In a pallet truck's fork, the arm that carries the load rollers swings about this pin by some 60 degrees at every lift, under as much as 48 kN across it. The pin passes through two 15 mm plates with reamed 20 mm bores, whose outer faces are 168 mm apart, and between them through the arm's hub, which has a dry-running 20 mm bush 21.5 mm long at each end and measures 136 mm over both. Fitters must be able to take it out with hand tools, the fork is 180 mm wide and slides into pallets, so neither end may stick out beyond that, and 400 are needed a year.

Each end passes 24 kN from a bush to a plate whose middle lies 19 mm further out. That bends the pin with 456 N m, or 456,000 / (π x 20³/32) = 580 MPa. Mild steel would yield, so it is tempered 42CrMo4, which yields at about 750. It is turned, then induction hardened and ground, because the dry bushes need a hard, smooth shaft.

The shank is 19.96 mm, to slide in by hand. A 26 mm head, only 4 mm thick, holds one end over a 1 mm shim, and a circlip in a 19 mm groove holds the other. Both sit outside the plates, where they carry no bending.

There are 6 mm between each plate and the fork's side. Shim and head take 5 of them, and the tail beyond the other plate 4.8, so both ends stay inside. The groove starts 0.2 mm beyond the plate, for end play. A small relief under the head gives the grinding wheel room to run out.

The part in OpenSCAD (millimetres):

```openscad
// Swing pin.

$fn = 96;

PIN_D = 20;
PIN_PLAY = 0.04;
PIN_END_PLAY = 0.2;
PIN_HEAD = 4;
PIN_TAIL = 3.3;
PIN_RELIEF = 0.6;
CIRCLIP_SLOT = 1.3;
CIRCLIP_GROOVE = 19;
SHIM_T = 1;
FORK_W = 180;
FORK_T = 6;
SWING_GRIP = FORK_W - 2 * FORK_T;

// Half the section of a ring, from diameter inner to outer.
module ring(inner, outer, start, end) {
    translate([inner / 2, start])
        square([(outer - inner) / 2, end - start]);
}

// Headed pin; z = 0 lies under the head. Dry steel grips it harder than the lined bushes do, so it turns in these.
module pin_section(diameter, tip) {
    shank = (diameter - PIN_PLAY) / 2;
    head = diameter / 2 + 3;
    polygon([
        [0, -PIN_HEAD],
        [head - 0.8, -PIN_HEAD],
        [head, -PIN_HEAD + 0.8],
        [head, -0.3],
        [head - 0.3, 0],
        [shank, 0],
        [shank, tip - 1],
        [shank - 1, tip],
        [0, tip]
    ]);
}

module pin(diameter, grip) {
    // Start and end of the circlip's groove.
    start = grip + SHIM_T + PIN_END_PLAY;
    end = start + CIRCLIP_SLOT;

    rotate_extrude()
        difference() {
            pin_section(diameter, end + PIN_TAIL);
            ring(CIRCLIP_GROOVE, diameter + 1, start, end);
            ring(diameter - PIN_RELIEF, diameter + 1, 0, CIRCLIP_SLOT);
        }
}

pin(PIN_D, SWING_GRIP);
```
